- Post that holds the end of a balance spring on a moving lamp arm; the hook must turn freely on it as the arm swings.
- Six a year: two in each lamp screw through a 1 mm washer into an M4 nut 6.8 mm deep, the third into a 3.2 mm aluminium plate with a 2 mm lock nut behind.
- Datum: the face that the post stands on.
- Hooks: wire 0.8 or 1.1 mm, inside diameter from 4.5 mm. One post takes a loop of 1.5 mm wire rope instead.
- The largest spring is 10 mm across its coils and slants toward the plate by 8 mm over 146 mm or more. It must not touch the plate.
- Pull: up to 41 N, sideways.
- Tightened with a hand tool from the front.

The coils set the height. With the hook 6.5 mm above the face, a 10 mm spring starts 1.5 mm clear of that face, plus the washer where there is one, and that has to cover the slant beside the plate.

A groove 4.4 mm in diameter suits the smallest hook, and its 2 mm width takes the rope loop. The 7 mm head above it keeps both from slipping off.

The thread is M4, 7.5 mm long, enough for both kinds of seat. Its weakest place is the 3.1 mm relief under the shoulder. Even with no help from the shoulder, 41 N x 7.7 mm bends it with 108 MPa, well within stainless 303. The relief lets the 7 mm shoulder seat flat, and that takes most of the bending.

It is turned from bar in one piece, and a 1 mm slot across the top takes a screwdriver.

The part in OpenSCAD (millimetres):

```openscad
// Spring stud.

$fn = 96;

LEAD_IN = 0.4;
STUD_D = 7;
STUD_GROOVE_D = 4.4;
STUD_GROOVE = 2;
STUD_HEAD = 3.5;
STUD_SLOT = [1, 1.2];  // width, depth
HOOK_AT = 6.5;
STUD_SIZE = 4;
STUD_THREAD = 7.5;
RELIEF_D = 3.1;
RELIEF = 1.2;
eps = 0.01;

height = HOOK_AT + STUD_HEAD;

// The half section through (diameter, z) corners, revolved about z.
module spun(corners) {
    rotate_extrude()
        polygon([for (c = corners) [c[0] / 2, c[1]]]);
}

module post() {
    spun([
        [0, -STUD_THREAD],
        // threaded end, with its lead-in and relief
        [STUD_SIZE - 2 * LEAD_IN, -STUD_THREAD],
        [STUD_SIZE, -STUD_THREAD + LEAD_IN],
        [STUD_SIZE, -RELIEF],
        [RELIEF_D, -RELIEF],
        [RELIEF_D, 0],
        // post, with the groove for the spring's hook
        [STUD_D, 0],
        [STUD_D, HOOK_AT - STUD_GROOVE / 2],
        [STUD_GROOVE_D, HOOK_AT - STUD_GROOVE / 2],
        [STUD_GROOVE_D, HOOK_AT + STUD_GROOVE / 2],
        [STUD_D, HOOK_AT + STUD_GROOVE / 2],
        // chamfered head
        [STUD_D, height - LEAD_IN],
        [STUD_D - 2 * LEAD_IN, height],
        [0, height]
    ]);
}

difference() {
    post();
    // screwdriver slot
    translate([-(STUD_D + 1) / 2, -STUD_SLOT[0] / 2, height - STUD_SLOT[1]])
        cube([STUD_D + 1, STUD_SLOT[0], STUD_SLOT[1] + eps]);
}
```
